The front of a patrol robot's plastic body has an opening above the bumper. This panel closes it against rain and sun. Datum: the robot's middle, on the bumper's level ledge.

- Skin: 3 mm ABS, its curved surface supplied as data. Along the opening's upper edge, up to 73 mm to each side, a raised hood lifts the skin above that surface, by 1.3 mm in the middle.
- The opening's upper corners lie 88 mm to each side, 300 mm ahead and 111 mm up, with 24 mm radii. Its sides run down toward points 180 mm to each side, 366 mm ahead and 26 mm below the ledge. Its edges are cut at 40° to the upright.
- The ledge is level from 317 to 354 mm ahead and rounds down from there with a 7 mm radius. From 136 mm to each side, the front edge of its level part turns back with a 34 mm radius. The panel stands on the ledge and joins it and the skin for good.
- Inner equipment reaches 264 mm ahead; stay in front of it.
- No load but handling and washing. -20 to 50 °C outdoors.
- The body needs 120 a year.

A one-off shape at 120 a year, outdoors in the sun, suits printed ASA, filled and painted to match the bumper. It prints standing on its flat foot, the edge that later stands on the ledge. The foot's front 2.9 mm, and 4.1 mm at its front corners, reaches over the ledge's rounding, where the adhesive has to fill a wedge of up to 0.6 mm, and 1.3 mm at the corners.

The panel has a 2.8 mm wall. Its visible frame follows the skin, about 3 mm wide at the sides and 18 mm at the top, round a flat recessed face. A gap to the cut edge, 0.5 mm at the foot and 1.2 mm at the top, takes up the tolerance of the formed and routed skin.

Round the sides and top a lip reaches 10 mm under the skin. It lies 3.2 mm below the outer surface: 3 mm of skin and 0.2 mm of adhesive. So the lip carries the bond and closes the gap from behind, and the frame comes out flush without a jig setting its depth.

Frame and lip follow the hood as well. On the curved surface alone, the frame would sit 1.3 mm below the skin in the middle of the top, and the adhesive gap would be 1.5 mm instead of 0.2 mm. The frame carries the hood's shape on down to the recess: in the middle it stands 1.3 mm above the curved surface at the opening's edge, and 3.4 mm at the frame's lower edge.

CAD program (build123d, mm):

```python
"""Nose panel. x points to the robot's left, y to its rear, z up from the ground: the brief's datum is at (0, 0, 444).
The sizes and functions for side, tail, grille and fins belong to the body's other panels."""

import math
from collections import namedtuple
from functools import cache
from build123d import *

LEDGE_Z = 444
SHELL_WALL = 3
BOND_GAP = 0.2
DOME = [
    (420, -358, 164, 253, -272, 324, 204, 372, 20),
    (460, -354, 147, 238, -232, 301, 185, 347, 25),
    (500, -340, 126, 222, -190, 274, 163, 323, 34),
    (550, -306, 98, 199, -131, 226, 133, 294, 42),
    (600, -222, 69, 159, -67, 172, 99, 258, 44),
    (635, -118, 45, 102, -12, 142, 66, 214, 32),
    (652, -48, 30, 62, 18, 130, 44, 180, 20),
]
# Sections of the raised hood: y, crown z, half width at the crease, drop to the crease, flank's run and fall.
HOOD = [
    (-318, 543, 74, 1, 30, 34),
    (-255, 589, 69, 2, 44, 40),
    (-184, 626, 63, 3, 58, 48),
    (-60, 668, 55, 4, 74, 60),
    (60, 682, 52, 4, 84, 66),
    (150, 680, 52, 4, 80, 66),
    (205, 664, 58, 5, 68, 62),
    (262, 590, 46, 3, 26, 34),
]
CREASE_R = 9
TRIM_TILT = 40  # the side, nose and tail openings are routed at this angle to the upright
SIDE_OPENING = [(262, -326, 418, 0), (198, -92, 555, 90), (198, 226, 552, 40), (259, 368, 418, 0)]
NOSE_OPENING = [(-180, -366, 418, 0), (-88, -300, 555, 24), (88, -300, 555, 24), (180, -366, 418, 0)]
TAIL_OPENING = [(-130, 374, 418, 0), (-94, 272, 576, 20), (94, 272, 576, 20), (130, 374, 418, 0)]
FRAME_W, TRIM_GAP = 13, 0.8
TRIM_WALL, BOND_LIP, DRAFT = 2.8, 10, 0.7
FIN_FIRST, FIN_PITCH, FIN_COUNT, FIN_T, FIN_DEPTH = -226, 17, 31, 2, 14
GRILLE_R, GRILLE_ROOT_R = TRIM_WALL / 2, TRIM_WALL / 4  # inside corners behind the frame, and at the roots of fins and bonding lip
FIN_ARC = [(241, LEDGE_Z), (220, 498), (190, 545)]  # x, z of a fin's crest
NOSE_PANEL = [(-355, LEDGE_Z), (-303, 533)]  # y, z of the recessed panel's foot and top
BROW_H, BROW_SIDE = 20, 4
TAIL_PANEL = [(352, LEDGE_Z), (287, 545)]
DUCT_X = 160
CUT = Mode.SUBTRACT


def sin(a):
    return math.sin(math.radians(a))


def cos(a):
    return math.cos(math.radians(a))


def tan(a):
    return math.tan(math.radians(a))


def both_sides(half):
    return half + [(-x, y) for x, y in reversed(half)]


def moved_in(points, by):
    """A convex polygon with its sides moved inward: all by one size, or each by its own."""
    pts = [Vector(*p[:2]) for p in points]
    n, turn = len(pts), 1 if (pts[1] - pts[0]).cross(pts[2] - pts[1]).Z > 0 else -1
    by = by if isinstance(by, (list, tuple)) else [by] * n
    inward = [Vector(0, 0, turn).cross(pts[(k + 1) % n] - pts[k]).normalized() for k in range(n)]
    out = []
    for k in range(n):
        a, b = inward[k - 1], inward[k]
        det = a.X * b.Y - a.Y * b.X
        out.append((pts[k].X + (by[k - 1] * b.Y - by[k] * a.Y) / det, pts[k].Y + (by[k] * a.X - by[k - 1] * b.X) / det))
    return out


def outline(points, radius=0.0, on=Plane.XY):
    """A face through the points on that plane; a third value is the radius of that corner."""
    face = Face(Wire.make_polygon([p[:2] for p in points]))
    for p in points:
        if r := (p[2] if len(p) > 2 else radius):
            face = face.fillet_2d(r, [face.vertices().sort_by_distance((*p[:2], 0))[0]])
    return on * (face if face.normal_at().Z > 0 else -face)


def prism(points, start, end, on=Plane.XY, radius=0.0, mode=Mode.ADD):
    """Extrudes an outline along the plane's normal, from start to end."""
    extrude(outline(points, radius, on.offset(start)), end - start, dir=on.z_dir, mode=mode)


def block(x, y, z, mode=Mode.ADD):
    """A box between two values on each axis."""
    add(Solid.make_box(abs(x[1] - x[0]), abs(y[1] - y[0]), abs(z[1] - z[0]), Plane((min(x), min(y), min(z)))), mode=mode)


def curve(rows, t):
    """The row at t, on natural cubic splines through the rows; their first value is the running one."""
    ts, n = [r[0] for r in rows], len(rows)
    h = [b - a for a, b in zip(ts, ts[1:])]
    k = min(max(sum(t >= v for v in ts) - 1, 0), n - 2)
    a, b, out = (ts[k + 1] - t) / h[k], (t - ts[k]) / h[k], []
    for v in zip(*rows):
        m = [0.0] * n
        for _ in range(20):
            for i in range(1, n - 1):
                m[i] = (6 * ((v[i + 1] - v[i]) / h[i] - (v[i] - v[i - 1]) / h[i - 1]) - h[i - 1] * m[i - 1] - h[i] * m[i + 1]) / (2 * (h[i - 1] + h[i]))
        out.append(a * v[k] + b * v[k + 1] + ((a**3 - a) * m[k] + (b**3 - b) * m[k + 1]) * h[k] ** 2 / 6)
    return out


def dome_points(z):
    """Points round the dome at that height: eight flats with blended corners."""
    _, front, front_x, side, front_corner, rear_corner, rear_x, rear, blend = curve(DOME, z)
    plan = [Vector(x, y, z) for x, y in both_sides([(front_x, front), (side, front_corner), (side, rear_corner), (rear_x, rear)])]
    net = []
    for a, b in zip(plan, plan[1:] + plan[:1]):
        share = 0.36 * math.tanh(blend / (b - a).length / 0.36)
        net += [a, a + (b - a) * share, (a + b) / 2, b + (a - b) * share]
    points = []
    for k in range(len(net)):
        p, q, r, s = (net[(k + i) % len(net)] for i in (-1, 0, 1, 2))
        points += [(p + q * 4 + r) / 6, (p + q * 23 + r * 23 + s) / 48]
    return points[28:] + points[:28]


@cache
def dome(wall):
    """The shell's dome, or the same a wall further in."""
    levels, contours = 14, []
    for k in range(levels):
        z = DOME[0][0] + (DOME[-1][0] - DOME[0][0]) * sin(60 * k / (levels - 1)) / sin(60)
        here, above, points = dome_points(z), dome_points(z + 0.1), []
        for j, p in enumerate(here):
            normal = (here[(j + 1) % len(here)] - here[j - 1]).cross(above[j] - p).normalized()
            flat = Vector(normal.X, normal.Y, 0)
            points.append(p - flat * (wall / flat.length**2))
        contours.append(Wire([Edge.make_spline(points, periodic=True, parameters=list(range(len(points) + 1)))]))
    return Solid.make_loft(contours)


@cache
def hood(wall):
    """The raised middle of the shell, from the brow to behind the neck."""
    count, sections = 24, []
    for k in range(count):
        y = HOOD[0][0] + (HOOD[-1][0] - HOOD[0][0]) * sin(75 * k / (count - 1)) / sin(75)
        (_, z, x, drop, run, fall), (_, z1, x1, *_) = curve(HOOD, y), curve(HOOD, y + 1)
        crown = wall * math.hypot(1, z1 - z)
        flank = wall * math.hypot(1, fall / run, z1 - z + (x1 - x) * fall / run)
        crease = (x - (flank - crown) * run / fall, z - drop - crown)
        foot = (x + run, z - drop - fall - flank)
        a, b, c, d = (Vector(side * p[0], y, p[1]) for side, p in ((-1, foot), (-1, crease), (1, crease), (1, foot)))
        keel = Vector(0, y, foot[1] - 30)
        top = Edge.make_three_point_arc(b, (0, y, z - crown), c)
        lead_in = (CREASE_R - wall) * tan((b - a).get_angle(top % 0) / 2)
        left, right = b + (a - b).normalized() * lead_in, c + (d - c).normalized() * lead_in
        top = top.trim(lead_in / top.length, 1 - lead_in / top.length)
        creases = [Edge.make_tangent_arc(left, b - a, top @ 0), Edge.make_tangent_arc(top @ 1, top % 1, right)]
        sections.append(Wire([Edge.make_line(a, left), creases[0], top, creases[1], Edge.make_line(right, d), Edge.make_line(d, keel), Edge.make_line(keel, a)]))
    return Solid.make_loft(sections)


@cache
def shell_body(wall):
    return dome(wall).fuse(hood(wall))


SIDE_TRIM = Plane((0, 0, 0), (0, 1, 0), (sin(TRIM_TILT), 0, cos(TRIM_TILT)))
NOSE_TRIM = Plane((0, 0, 0), (1, 0, 0), (0, -sin(TRIM_TILT), cos(TRIM_TILT)))
TAIL_TRIM = Plane((0, 0, 0), (-1, 0, 0), (0, sin(TRIM_TILT), cos(TRIM_TILT)))


def opening_outline(rim, plane, side=0.0, top=0.0):
    """An opening of the shell, seen square to its plane, and narrowed at its sides and top."""
    points = moved_in([tuple(plane.to_local_coords(Vector(p[:3])))[:2] for p in rim], [side, top, side, 0])
    return outline([(*p, c[3] and max(c[3] - top, 4)) for p, c in zip(points, rim)], on=plane)


def opening(rim, plane, inset=0.0, draft=0.0):
    """What that opening takes away; with a draft it narrows outward."""
    heights = [plane.to_local_coords(Vector(p[:3])).Z for p in rim]
    side, top = inset if isinstance(inset, tuple) else (inset, inset)
    ends = [(h, (h - sum(heights) / 4) * tan(draft)) for h in (min(heights) - 45, max(heights) + 30)]
    low, high = (Pos(plane.z_dir * h) * opening_outline(rim, plane, side + more, top + more) for h, more in ends)
    return Solid.make_loft([low.outer_wire(), high.outer_wire()], True) if draft else Solid.extrude(low, plane.z_dir * (ends[1][0] - ends[0][0]))


def behind_fins(depth):
    """What lies that far and further behind the fins' crest."""
    return Solid.make_cylinder(FIN_CREST.radius - depth, 800, Plane(FIN_CREST.arc_center, z_dir=(0, 1, 0)))


def depth_behind_fins(point):
    return FIN_CREST.radius - math.hypot(point.X - FIN_CREST.arc_center.X, point.Z - FIN_CREST.arc_center.Z)


def panel_face(line):
    """The plane of an end panel's recess, from its foot and top in y and z."""
    (y0, z0), (y1, z1) = line
    end = math.copysign(1, y0)
    return Plane((0, y0, z0), (-end, 0, 0), (0, end * (z1 - z0), abs(y1 - y0))).location


def behind_panel(line):
    return lambda depth: panel_face(line) * Solid.make_box(600, 600, 300, Plane((-300, -300, -300 - depth)))


Trim = namedtuple("Trim", "rim plane frame behind")
SIDE = Trim(SIDE_OPENING, SIDE_TRIM, (FRAME_W, FRAME_W), lambda depth: behind_fins(FIN_DEPTH + depth))
NOSE = Trim(NOSE_OPENING, NOSE_TRIM, (BROW_SIDE, BROW_H), behind_panel(NOSE_PANEL))
TAIL = Trim(TAIL_OPENING, TAIL_TRIM, (BROW_SIDE, 14), behind_panel(TAIL_PANEL))
LIP_DEPTH = SHELL_WALL + BOND_GAP
FINS = [FIN_FIRST + k * FIN_PITCH for k in range(FIN_COUNT)]
FIN_CREST = Edge.make_three_point_arc(*((x, -400, z) for x, z in FIN_ARC))


def fins():
    """The grille's fins, thinner toward the mould's cavity."""
    crest = SIDE_TRIM.to_local_coords(Vector(FIN_ARC[-1][0], 0, FIN_ARC[-1][1])).Z
    wedge = [(FIN_T / 2 + (crest - h) * tan(DRAFT), h) for h in (crest - 80, crest + 10)]
    with BuildPart() as comb:
        for y in FINS:
            prism([(y + u, h) for u, h in both_sides(wedge)], -260, -60, Plane(SIDE_TRIM.origin, SIDE_TRIM.x_dir, -SIDE_TRIM.y_dir))
        add(behind_fins(0), mode=Mode.INTERSECT)
        add(dome(1), mode=Mode.INTERSECT)
    return comb.part


def frame_edges(face):
    """The edges of a face that run round the grille's frame."""
    return [e for e in face.edges() if (e @ 0.5).Z > LEDGE_Z and (e @ 0.5).X > DUCT_X]


@cache
def under_trim(name, wall):
    """What lies under a trim panel's outer face, or a wall further in."""
    skin = shell_body if name == "nose" else dome  # the hood reaches the nose panel alone
    trim = TRIMS[name]
    with BuildPart() as recess:
        add(opening(trim.rim, trim.plane, tuple(w - wall for w in trim.frame), -DRAFT))
        block((-400, 400), (-500, 500), (0, LEDGE_Z + TRIM_WALL - 2 * wall), CUT)
        add(trim.behind(wall), mode=CUT)
        if name == "side" and not wall:
            add(fins(), mode=CUT)
            fillet([e for e in recess.edges() if max(map(depth_behind_fins, e.vertices())) > FIN_DEPTH - 0.1], GRILLE_ROOT_R)
    with BuildPart() as body:
        add(opening(trim.rim, trim.plane, TRIM_GAP + wall, DRAFT))
        add(skin(wall), mode=Mode.INTERSECT)
        add(skin(LIP_DEPTH + wall))
        add(recess.part, mode=CUT)
        if name == "side" and wall:
            fillet(frame_edges(max(body.faces().filter_by(GeomType.BSPLINE), key=lambda f: f.bounding_box().max.X)), GRILLE_R)
        elif name == "side":
            fillet(frame_edges(body.faces().sort_by(SortBy.AREA)[-1]), GRILLE_ROOT_R)
    return body.part


TRIMS = {"side": SIDE, "nose": NOSE, "tail": TAIL}


@cache
def trim_panel(name):
    trim = TRIMS[name]
    with BuildPart() as panel:
        add(opening(trim.rim, trim.plane, -BOND_LIP))
        split(bisect_by=Plane.XY.offset(LEDGE_Z))
        add(under_trim(name, 0), mode=Mode.INTERSECT)
        add(under_trim(name, TRIM_WALL), mode=CUT)
    return panel.part


with BuildPart() as panel:
    add(trim_panel("nose"))

result = panel.part
```
